This part carries the rotor of a stepper motor and drives a 14 mm coupling, 20,000 a year. From the mounting face, the coupling needs 37 mm of 14 h6 with a flat 25 mm long and 13 mm across; going inward, 15 x 11 mm bearings start at 4 and 139.5 mm, and between them a pack of toothed iron cups and axially magnetised rings, 20 mm in the bore, lies from 22 to 133 mm, pushed on from the rear and clocked by 4 x 1.3 mm tangs, with a loose 5 mm sleeve ahead of the rear bearing. It takes 12.2 N m, 220 N across at 20 mm outside the face and 60 N along, while magnetic side pull grows by up to 15 kN per millimetre off centre in a 0.1 mm air gap.

A magnetic shaft would short-circuit the ring magnets, so the material is 303 stainless, which also turns well. It is turned from bar, milled for flat and groove, and ground between its centre holes.

The pack's 20 mm bore sets the core's thickness, and the magnets' pull needs it. Over the 135.5 mm bearing span, a 20 mm core resists with 76.8EI/L³ = 47 kN/mm; 15 mm would give 15, about as much as the pull. The core is 20.03 mm, a press fit in the cups.

A 21.5 mm collar, 7 mm long, stops the rotor on one side and the front bearing on the other. The core runs 1.5 mm past the pack, so the sleeve rests on the shaft and the pack's length cannot shift the rear bearing.

The groove is 4.02 mm wide, which clocks the tangs to about 0.1 degree, and its flared mouth catches them before the press fit grips. Run-outs 1.1 mm wide free the grinding wheel at the shoulders.

The part in build123d (millimetres):

```python
"""Shaft."""

from build123d import *

BELL_L = 17
STACK_L = 121
STACK_FRONT = -BELL_L
EDGE = 0.4  # lead-in chamfers
SHEET = 0.5
BEARING_BORE = 15
BEARING_W = 11
FRONT_SEAT = -4  # the floor of the front seat
ROTOR_BORE = 20  # the shaft is this thick to stand the magnets' side pull
ROTOR_STACKS = 3
CUP_SHEETS = 32  # nominal: sheets are added or dropped to hold the six cups together within 0.5
CUP_L = CUP_SHEETS * SHEET
MAGNET_T = 4
KEY_W = 4
GROOVE_W, GROOVE_DEPTH = KEY_W + 0.02, 1.6
SPACER_T = 1.5
STACK_PITCH = 2 * CUP_L + MAGNET_T + SPACER_T
ROTOR_L = ROTOR_STACKS * STACK_PITCH - SPACER_T
ROTOR_FRONT = STACK_FRONT - (STACK_L - ROTOR_L) / 2
ROTOR_REAR = ROTOR_FRONT - ROTOR_L
CORE_END = ROTOR_REAR - 1.5  # beyond the cups, so that their length does not shift the rear bearing
SLEEVE_L = 5
FRONT_SHOULDER = FRONT_SEAT - BEARING_W
REAR_SHOULDER = CORE_END - SLEEVE_L
SHAFT_D, SHAFT_OUT = 14, 37  # h6, for a 14 mm coupling or pulley
FLAT_L, FLAT_DEPTH = 25, 1
TIP_CHAMFER, FLAT_CHAMFER = 0.6, 0.4
CENTRE_D, CENTRE_DEPTH = 3.3, 2.86  # 60 degree centre holes
JOURNAL_D = BEARING_BORE + 0.01  # k5
CORE_D = ROTOR_BORE + 0.03  # press fit in the cups
CORE_LEAD = 0.8
COLLAR_D = 21.5
RELIEF_W, RELIEF_DEPTH = 1.1, 0.25  # run-outs for the grinding wheel
SHAFT_END = REAR_SHOULDER - BEARING_W - 0.5


def section(points):
    """A half section through the axis, from (radius, z) corners."""
    with BuildSketch(Plane.XZ, mode=Mode.PRIVATE) as sketch:
        with BuildLine():
            Polyline(points, close=True)
        make_face()
    return sketch.sketch


def shaft_profile():
    """(radius, z) from the output end to the rear end."""
    out, journal, collar, core = SHAFT_D / 2, JOURNAL_D / 2, COLLAR_D / 2, CORE_D / 2
    return [
        (out - TIP_CHAMFER, SHAFT_OUT), (out, SHAFT_OUT - TIP_CHAMFER), (out, journal - out), (journal, 0),
        (journal, FRONT_SHOULDER + RELIEF_W), (journal - RELIEF_DEPTH, FRONT_SHOULDER + RELIEF_W), (journal - RELIEF_DEPTH, FRONT_SHOULDER),
        (collar, FRONT_SHOULDER), (collar, ROTOR_FRONT),
        (core - RELIEF_DEPTH, ROTOR_FRONT), (core - RELIEF_DEPTH, ROTOR_FRONT - RELIEF_W), (core, ROTOR_FRONT - RELIEF_W),
        (core, CORE_END + CORE_LEAD), (core - CORE_LEAD, CORE_END),
        (journal - RELIEF_DEPTH, CORE_END), (journal - RELIEF_DEPTH, CORE_END - RELIEF_W), (journal, CORE_END - RELIEF_W),
        (journal, SHAFT_END + EDGE), (journal - EDGE, SHAFT_END),
    ]


with BuildPart() as shaft:
    revolve(section([(0, SHAFT_OUT - CENTRE_DEPTH), (CENTRE_D / 2, SHAFT_OUT), *shaft_profile(), (CENTRE_D / 2, SHAFT_END), (0, SHAFT_END + CENTRE_DEPTH)]), Axis.Z)
    with Locations((SHAFT_D / 2 - FLAT_DEPTH, 0, SHAFT_OUT - FLAT_L)):
        Box(SHAFT_D, SHAFT_D, FLAT_L, align=(Align.MIN, Align.CENTER, Align.MIN), mode=Mode.SUBTRACT)
    chamfer(shaft.edges().filter_by(GeomType.LINE).filter_by(Axis.Y).sort_by(Axis.Z)[-1], FLAT_CHAMFER)
    # groove for the cups' tangs; they enter its flared mouth before the press fit grips
    with BuildSketch(Plane.ZY.offset(GROOVE_DEPTH - ROTOR_BORE / 2)):
        with Locations(((ROTOR_FRONT + CORE_END) / 2, 0)):
            SlotCenterToCenter(ROTOR_FRONT - CORE_END, GROOVE_W)
        with Locations((CORE_END, 0)):
            RegularPolygon(GROOVE_W / 2 + EDGE, 4)
    extrude(amount=-COLLAR_D / 2, mode=Mode.SUBTRACT)

result = shaft.part
```
